This part holds the right-hand ends of a machine's two front covers, about 130 N in all. Measure forward edges from the covers' front face, heights from the floor, and x from the machine's middle.

The covers are 2 mm steel. Their inner faces lie at depth 2 and height 738, joined by an inside radius of 38 mm. The lower cover starts to curve inward below height 118. M5 screws come from the front at x = 1085, heights 160, 480 and 680; nobody can reach behind them.

Your part is welded to a cross tube whose front face is at depth 5, from height 505 to 655, ending at x = 1123. A bellows anchor stands behind, its front face at depth 200. The side cover is at x = 1125. Two hundred are needed yearly.

Between the covers' inner face at 2 mm and the tube's face at 5 mm there is room for exactly one 3 mm sheet, so the rib is a laser-cut S235 strip that follows the covers and is welded flat to the tube.

Its single bend is rolled to 35 mm inside. The outside is then 38 mm and lies in the cover's own curve. The front leg runs down to height 118, where the lower cover starts to turn in. The top leg stops at depth 198, 2 mm short of the bellows anchor.

The strip is 130 mm wide and ends flush with the tube at x = 1123, which leaves 2 mm to the side cover. Three 6.5 mm holes take self-clinching M5 nuts, pressed in from behind before welding, because no spanner gets there later.

The part in CadQuery (millimetres):

```python
"""Right rib. Depth (y) and height (z) are the machine's; x = 0 is the rib's own middle, which lies at x = 1058 on the machine."""

import cadquery as cq

SKIN, PLATE = 2, 3  # covers; brackets and decks
PRESS_NUT = {5: 6.5}
TOP = 740
SKIRT = 100
NOSE_R = 40
SILL_R = 18
STRAP_X = 1058
STRAP_W = 130
STRAP_END = 198
NOSE_SCREWS = [(1085, 680)]
FASCIA_SCREWS = [(1085, 160), (1085, 480)]

FRONT_IN = SKIN + PLATE
TOP_OUT = TOP - SKIN
TOP_IN = TOP_OUT - PLATE
BOTTOM = SKIRT + SILL_R


def strap(x):
    """A rib behind the front covers; it shows in the joint between them."""
    screws = [(hx - x, z) for hx, z in NOSE_SCREWS + FASCIA_SCREWS]
    return (
        cq.Workplane("YZ")
        .moveTo(STRAP_END, TOP_OUT)
        .lineTo(NOSE_R, TOP_OUT)
        .tangentArcPoint((SKIN, TOP - NOSE_R), relative=False)
        .lineTo(SKIN, BOTTOM)
        .lineTo(FRONT_IN, BOTTOM)
        .lineTo(FRONT_IN, TOP - NOSE_R)
        .tangentArcPoint((NOSE_R, TOP_IN), relative=False)
        .lineTo(STRAP_END, TOP_IN)
        .close()
        .extrude(STRAP_W / 2, both=True)
        .copyWorkplane(cq.Workplane("XZ", origin=(0, SKIN, 0)))
        .pushPoints(screws)
        .hole(PRESS_NUT[5], PLATE)
    )


result = strap(STRAP_X)
```
